- Fills the gap between a LiDAR and the dark plastic window in a mower's nose. Dew must not settle there, and light from the sending lens must not stray into the receiving one.
- Datum: the LiDAR's flat front, 60 mm wide and 17 mm high, and the point midway between its lenses, 8 mm above the lower edge.
- Lenses: 11 mm across, 2 mm proud, 14 mm to each side.
- Window: its inner face is 5.6 mm ahead at the datum. It leans back toward the top by about 16° and is slightly curved across.
- The LiDAR is slid in from behind and screwed down by its ears, which can press the seal lightly.
- Vibration, -10 to 50 °C. 20,000 a year.

One block of EPDM serves both lenses. Round each of its holes stands a wall of black rubber, and the two walls stop the sender's light.

The block is 45 x 15.6 mm at its back, inside the LiDAR's front. Its holes are 10.7 mm, so they grip the 11 mm lenses, and the boot stays on while the LiDAR is slid into place. They widen by 2° a side toward the window, which frees them from the mould.

Only these walls, about 1.5 mm thick, reach the window; the rest of the block ends 2 mm from its back. Their front follows the window's slope and curve, so the depth runs from about 4 mm at the top to 8 mm below. It is 0.4 mm too deep everywhere. The window squeezes the walls, which stand 2 to 6 mm above the block, by 20 to 7 %, enough to close against dew. A block of full depth would bear with its whole front, about 450 mm², and in EPDM of 50 Shore A (2.5 N/mm²) a mean squeeze of 7 % would take 450 x 0.07 x 2.5 = 79 N. The walls have 118 mm², and a mean squeeze of 11 % takes 118 x 0.11 x 2.5 = 32 N. That is about 16 N on each of the LiDAR's ears, light enough to hold by hand while the screws go in.

The back is flat. The mould parts there, and the piece is pressed from a single charge.

CAD program (build123d, mm):

```python
"""LiDAR boot. It seals each lens to the window, so that neither dew nor the sender's own light reaches the receiver.

The origin is the mower's, on the ground under its middle: the brief's datum lies at (0, -327, 93), the window is toward -y, and z is up.
"""

import functools
import math
from build123d import *

WALL = 3
DRAFT = 1
CUT = Mode.SUBTRACT
SHEER = [(-380, 101), (130, 189), (216, 184), (286, 142), (380, 131)]  # (y, z) of the upper edge of the mower's skirt, whose front is the window
SHEER_BENDS = (200, 50, 30)
SEAM = [(0, -324), (69, -319), (129, -298), (159, -266), (176, -230), (188, -180), (194, -105), (193, -40), (190, 20), (185, 110), (181, 176), (175, 228), (158, 280), (117, 314), (58, 324), (0, 326)]
LEDGE = [(0, -333), (70, -330), (134, -307), (166, -276), (183, -235), (194, -181), (199, -105), (197, -40), (195, 20), (192, 110), (187, 176), (180, 229), (163, 283), (120, 319), (59, 329), (0, 331)]
WAIST = [(0, -339), (70, -333), (134, -313), (171, -280), (187, -237), (196, -181), (201, -105), (199, -40), (197, 20), (194, 110), (189, 176), (182, 230), (165, 285), (122, 324), (60, 335), (0, 337)]
HEM = [(0, -340), (70, -335), (135, -320), (175, -285), (190, -239), (197, -181), (202, -105), (200, -40), (198, 20), (195, 110), (190, 176), (183, 230), (166, 286), (123, 326), (60, 338), (0, 340)]
LEDGE_DOWN = 6
LIGHT_Z = 81
HEM_Z = 47
SENSOR_Y = -302
SENSOR_Z = 103
LENS_X = 14
LENS_D = 11
LENS_Z = -10
LIDAR_FACE = -25


def slope(degrees):
    return math.tan(math.radians(degrees))


def polygon(points, plane=Plane.XY):
    return Face(Wire.make_polygon([plane.from_local_coords(tuple(p)) for p in points]))


def rounded(w, l, r, z=0):
    """A rectangle at height z with round corners; r may be (front, rear)."""
    face = polygon([(-w / 2, -l / 2), (w / 2, -l / 2), (w / 2, l / 2), (-w / 2, l / 2)], Plane.XY.offset(z))
    for side, radius in zip((-1, 1), r if isinstance(r, tuple) else (r, r)):
        if radius:
            face = face.fillet_2d(radius, [v for v in face.vertices() if abs(abs(v.X) - w / 2) < 1e-6 and abs(v.Y - side * l / 2) < 1e-6])
    return face


def peg(d, z0, z1, draft=DRAFT, mode=Mode.ADD):
    """A round boss, pin or hole: d across at z0, and wider by its draft toward z1."""
    plane, h = Plane((0, 0, z0), x_dir=(1, 0, 0), z_dir=(0, 0, z1 - z0)), abs(z1 - z0)
    return BasePartObject(Solid.make_cone(d / 2, d / 2 + h * slope(draft), h, plane) if draft else Solid.make_cylinder(d / 2, h, plane), mode=mode)


def block(w, l, r, z0, z1, draft=DRAFT, mode=Mode.ADD):
    """A pad, rib or pocket with round corners: w by l at z0, and wider by its draft toward z1."""
    more = abs(z1 - z0) * slope(draft)
    radii = tuple(k and k + more for k in (r if isinstance(r, tuple) else (r, r)))
    ends = rounded(w, l, r, z0), rounded(w + 2 * more, l + 2 * more, radii, z1)
    return BasePartObject(Solid.make_loft([e.outer_wire() for e in ends], ruled=True) if draft else Solid.extrude(ends[0], (0, 0, z1 - z0)), mode=mode)


def across(points, plane, length, bends=()):
    """A side or front view, with its inner corners rounded by bends, drawn out evenly to both sides."""
    face = polygon(points, plane)
    for point, radius in zip(points[1:], bends):
        if radius:
            face = face.fillet_2d(radius, [face.vertices().sort_by_distance(plane.from_local_coords(point))[0]])
    return Solid.extrude(face.translate(-plane.z_dir * length / 2), plane.z_dir * length)


@functools.cache
def under_sheer(up=0):
    return across([(y, z + up) for y, z in SHEER] + [(SHEER[-1][0], 0), (SHEER[0][0], 0)], Plane.YZ, 560, SHEER_BENDS)


@functools.cache
def sheer(y):
    return max(point.Z for point, _ in under_sheer().find_intersection_points(Axis((0, y, 400), (0, 0, -1))))


def fine(plan):
    """The same half plan through three times as many points, so that a ring follows the sheer."""
    steps = [math.dist(a, b) for a, b in zip(plan, plan[1:])]
    curve = ring(raised(plan, 0), steps, None).edges().sort_by(Axis.X)[-1].geom_adaptor()
    return [curve.Value(sum(steps[:k]) + step * t / 3).Coord()[:2] for k, step in enumerate(steps) for t in range(3)] + [plan[-1]]


def inset(plan, by):
    """A plan moved inward. One that starts on the centreline is a half, any other is closed."""
    half = abs(plan[0][0]) < 1e-6
    line = [(-plan[1][0], plan[1][1]), *plan, (-plan[-2][0], plan[-2][1])] if half else [plan[-1], *plan, plan[0]]
    normals = [Vector(a[1] - b[1], b[0] - a[0]).normalized() for a, b in zip(line, line[1:])]
    return [tuple(Vector(p) + (m + n) * (by / (1 + m.dot(n))))[:2] for p, m, n in zip(plan, normals, normals[1:])]


def raised(plan, z):
    return [Vector(x, y, z(x, y) if callable(z) else z) for x, y in plan]


def between(a, b, t):
    return [p + (q - p) * t for p, q in zip(a, b)]


def ring(points, steps, creases):
    """The wire through a ring of points: two mirrored halves, or from crease to crease."""
    if creases:
        points = [*points, points[0]]
        runs = [points[a : b + 1] for a, b in zip(creases, [*creases[1:], len(points) - 1])]
        return Wire([Edge.make_spline(run) if len(run) > 2 else Edge.make_line(*run) for run in runs])
    marks = [sum(steps[:k]) for k in range(len(points))]
    ends = [(points[1].X / steps[0], 0, 0), (-points[-2].X / steps[-1], 0, 0)]
    left = Edge.make_spline(points, ends, parameters=marks, scale=False)
    right = Edge.make_spline([Vector(-p.X, p.Y, p.Z) for p in points[::-1]], ends[::-1], parameters=[marks[-1] - m for m in marks[::-1]], scale=False)
    return Wire([left, right])


def hull(*bands, creases=None):
    """A solid lofted through bands of rings, with a crease where two bands meet, and run out straight below and above."""
    low, high = bands[0][0], bands[-1][-1]
    steps = [math.dist(tuple(a)[:2], tuple(b)[:2]) + math.dist(tuple(c)[:2], tuple(d)[:2]) for a, b, c, d in zip(low, low[1:], high, high[1:])]
    bands = [([Vector(p.X, p.Y, 10) for p in low], low), *bands, (high, [Vector(p.X, p.Y, 330) for p in high])]
    wires = [[ring(points, steps, creases) for points in band] for band in bands]
    sides = [face for band in wires for face in Shell.make_loft(band, ruled=len(band) == 2).faces()]
    return Solid(Shell([Face(wires[0][0]), *sides, Face(wires[-1][-1])])).fix()


@functools.cache
def skirt_hull(wall=0):
    hem, waist = raised(inset(fine(HEM), wall), HEM_Z), raised(inset(fine(WAIST), wall), LIGHT_Z)
    ledge = raised(inset(fine(LEDGE), wall), lambda x, y: sheer(y) - LEDGE_DOWN - wall / 2)
    top = raised(inset(fine(SEAM), 3 + 0.7 * wall), lambda x, y: sheer(y) + 3 - 0.7 * wall)
    return hull((between(hem, waist, -0.2), waist), (waist, ledge), (ledge, top))


@functools.cache
def skirt_body(wall=0):
    return skirt_hull(wall) & under_sheer(-wall)


face = SENSOR_Y + LIDAR_FACE
with BuildPart() as boot:
    with Locations(Location((0, face, SENSOR_Z + LENS_Z), (90, 0, 0))):
        block(2 * LENS_X + LENS_D + 6, LENS_D + 4.6, 7, 0, 2, -2)
        with Locations((LENS_X, 0), (-LENS_X, 0)):
            peg(LENS_D + 3.5, 0, 12, -2)  # only a thin wall round each lens bears on the window
            peg(LENS_D - 0.3, 0, 12, 2, CUT)
    add(skirt_body(WALL - 0.4), mode=Mode.INTERSECT)

result = boot.part
```
